Wanted: padding for the front straps of an exoskeleton's thigh cuffs, 160 a year. Angles run round the leg's axis, from outward (0°) through the rear (90°).

- Cuff shell: covers the rear half, 3° to 175°, from radius 67 to 69; a backing plate inside it, 70° to 110°, starts at radius 65.
- A soft liner, outer radius 65, runs round the whole leg inside shell and pad.
- Leather strap: inner radius 69, 52 high, closing the front from the shell to 338°. The pad is sewn to its inside.
- From there a toothed ladder, 18 wide, runs on to the shell's outer end. Its buckle sits on the strap at 312°; two rivet heads, 5 wide and under 2 high, stand inside the leather.
- These sizes are for the slimmest thigh, 118 across. For thighs up to 180 the strap is let out at the shell's 175° end, in steps of 27 and by 160 at most. From the second step on, its tail, only 28 high, stands beside the shell. The liner is fixed to the backing plate and keeps its length.
- Two straps sit one above the other, 66 apart between their middles; their pads must not overlap.
- Load: when the knee drive bends a stiff leg at full torque, the thigh presses forward with 890 N, shared by two straps.
- Worn over clothing, opened several times a day.

Behind, the liner rests on the backing plate at radius 65; in front there is only the strap, 4 mm further out. The pad fills that step. It is 4 mm foam from radius 65 to 69, so on the slimmest thigh the liner stays round and no shell edge presses in.

On thicker thighs this pad alone would miss that. It moves off with the strap and leaves 27 mm without a pad for each hole let out, up to 160 mm, where only the liner would cover the leather and the shell's edge. Each strap therefore has a second, loose pad, 4 mm thick, 62 mm high and 160 mm long, which is cut at the fitting to the length let out and rounded at its corners. It is 2 mm of the same foam on a strip of 2 mm polypropylene, 52 mm high, since the strap's tail alone would back only 28 mm of it. An elastic loop on its back, 18 mm wide, holds it on the strap. The loop sits at the end beside the sewn pad, so that even a piece cut to 27 mm keeps it.

The sewn pad runs from 177° to 355°, starting 2° after the shell ends and closing most of the front. At 62 mm high it stands 5 mm beyond each edge of the leather, which therefore cannot cut in. Two pads at 66 mm pitch still have 4 mm between them. The corners are rounded at 18 mm.

Each strap carries 445 N. The leather backs only 52 mm of the pad's height and ends at 338°, so the load bears on a projected 125 x 52 mm, less 75 mm² at the rivet holes. That is 0.069 MPa, which a firm foam can spread. Beside the shell the tail pulls with half of the 445 N, at the second hole round a radius of 74 mm. Over its own 28 mm that would be 0.11 MPa; over the loose pad's 52 mm strip it is 0.06. The strip stands 12 mm beyond the tail on each side, which bends it with 6 MPa; polypropylene yields at about 30.

On the slimmest thigh the rivet heads would sink into the back of an uncut pad and leave over 2 mm of its foam, and the liner, before the thigh. From the second hole on, the liner ends short of them, and that foam would be all. The pad therefore has two 8 mm holes cut through it at the rivets, so that the heads lie 2 mm below its face and press on nothing.

The foam is laser-cut flat and shaped warm over a form, so it keeps its curve when the strap hangs open. The loose pad's strip is shaped hot to the same curve; foam and loop are then glued to it over a primer for polypropylene. On a thigh of 180 the strip opens with under 0.5% strain.

The model, in CadQuery. Its result is the sewn pad. The loose pad is a separate piece, built as `loose_pad`: uncut, and where it lies along a strap that is let out by 160 mm.

```python
"""Thigh strap pad."""

import math
import cadquery as cq

THIGH_CUFF_R = 72
STRAP_T = 3
SHELL_T = 2
PAD_H = 62
CUFF_PLATE_T = 2
STRAP_PAD_T = SHELL_T + CUFF_PLATE_T
BUCKLE_ANGLE, RIVET_STEPS, RIVET_ROOM = 312, (-7, 7), 8


def polar(radius, angle, centre=(0, 0)):
    return (centre[0] + radius * math.cos(math.radians(angle)), centre[1] + radius * math.sin(math.radians(angle)))


def cuff_band(radius, thickness, start, end, height, corner):
    """A band round the leg from one angle to another, with rounded ends."""
    middle, half = (start + end) / 2, math.radians(end - start) / 2
    x0, x1 = radius * math.cos(half), 3 * radius
    outline = (
        cq.Sketch()
        .push([((x0 + x1) / 2, 0)])
        .rect(x1 - x0, height)
        .reset()
        .vertices()
        .fillet(corner)
    )
    side = cq.Plane(origin=(0, 0, 0), xDir=(*polar(1, middle), 0), normal=(*polar(1, middle - 90), 0))
    prism = cq.Workplane(side).placeSketch(outline).extrude(2 * radius, both=True)
    wall = (
        cq.Workplane("XY")
        .circle(radius)
        .extrude(height, both=True)
        .intersect(prism)
        .faces(cq.selectors.NearestToPointSelector((*polar(radius, middle), 0)))
        .val()
    )
    return cq.Workplane(obj=wall.thicken(thickness))


radius = THIGH_CUFF_R

pad = cuff_band(radius - STRAP_T - STRAP_PAD_T, STRAP_PAD_T, 177, 355, PAD_H, 18)
for step in RIVET_STEPS:      # room for the heads of the buckle's rivets
    outward = (*polar(1, BUCKLE_ANGLE + math.degrees(math.asin(step / radius))), 0)
    room = (
        cq.Workplane(cq.Plane(origin=(0, 0, 0), xDir=(0, 0, 1), normal=outward))
        .circle(RIVET_ROOM / 2)
        .extrude(radius)
    )
    pad = pad.cut(room)

result = pad
```
